The handwheel shaft of a valve gearbox passes through the lid of a round gear drum. The lid supports and seals the shaft and keeps the parts inside in place. Its datum is the drum's end face, positive towards the handwheel.

- Drum: 160 mm outside, bore 136 mm, eight M6 threads on a 148 mm circle.
- Shaft: 29.96 mm, with a 35 mm collar whose outer face is at −2.1. The shaft must not pull out.
- Bought parts to be housed: a flanged bush, 30 × 38 × 25, flange 46 × 4; and a lip seal, 30 × 47 × 7.
- Three planet pins circle inside, 33.75 mm from the axis. Their 26 mm heads end at −20 and must be kept from moving out by more than about 0.5 mm.
- The handwheel's hub starts at +90.
- Side load at the bush: 1.1 kN, from a 350 N pull on the wheel.
- Rain outside, grease inside.
- 200 a year.

The loads are small: 1.1 kN on a 30 × 25 mm bush is 1.5 MPa. Grey iron, sand cast, turned and painted, is enough. What matters is that bush and seal share one axis, so both seats are bored in one chucking.

The bush goes in from inside, with its flange against a face at +2. The shaft's collar then runs 0.1 mm from that flange, which keeps the shaft from pulling out. The seal sits outside it, in a 47 mm pocket 7.5 mm deep, at the end of a 62 mm boss.

A ring on the inner side, 56 to 84 mm across, reaches to −19.5. It faces the pin heads with 0.5 mm of play, and so keeps the planets and their carrier in place without a clip or end screw.

The plate is 9 mm thick at its rim. A register of 135.94 mm, 3 mm long, centres it in the drum, and eight 6.6 mm holes take the screws. Liquid gasket on the plate's face seals the joint with the drum.

CAD program (CadQuery, mm):

```python
"""Drum lid. z runs towards the handwheel; the drum's end face, the brief's datum, is at z = 222 (DRUM_END)."""

import cadquery as cq

CLEAR = {6: 6.6, 8: 9, 12: 13.5}
NOSE_END = 172
DRUM_D, DRUM_END, LID_T, LID_CIRCLE = 160, 222, 9, 148
DRUM_ROOM = 136
LID_SPIGOT = 3
PLANET_W = 25
PLANET_PLAY = 0.5
PIN_HEAD = (26, 4)
LID_BUSH, SEAL, LID_BOSS = (38, 25, 46, 4), (47, 7), (62, 254)
KEEPER, KEEPER_AT = (56, 84), NOSE_END + PLANET_W + 3 * PLANET_PLAY + PIN_HEAD[1]  # the ring's diameters, and its face, 0.5 mm from the planet pins' heads
LID_BUSH_AT = DRUM_END + 2


def turned(*points):
    """A solid of revolution about z, from (diameter, z) corners."""
    return (
        cq.Workplane("XZ")
        .polyline([(d / 2, z) for d, z in points])
        .close()
        .revolve(360, (0, 0, 0), (0, 1, 0))
    )


inner, outer, (boss, end) = DRUM_END - LID_SPIGOT, DRUM_END + LID_T, LID_BOSS
lid = (
    turned((0, LID_BUSH_AT), (KEEPER[0], LID_BUSH_AT), *[(d, KEEPER_AT) for d in KEEPER], (KEEPER[1], inner), (DRUM_ROOM - 0.06, inner), (DRUM_ROOM - 0.06, DRUM_END), (DRUM_D, DRUM_END), (DRUM_D, outer - 1),
           (DRUM_D - 2, outer), (boss + 6, outer), (boss, outer + 3), (boss, end - 1), (boss - 2, end), (0, end))
    .faces(">Z")
    .workplane()
    .cboreHole(LID_BUSH[0], SEAL[0], SEAL[1] + 0.5)
    .polarArray(LID_CIRCLE / 2, 0, 360, 8)
    .hole(CLEAR[6])
)

result = lid
```
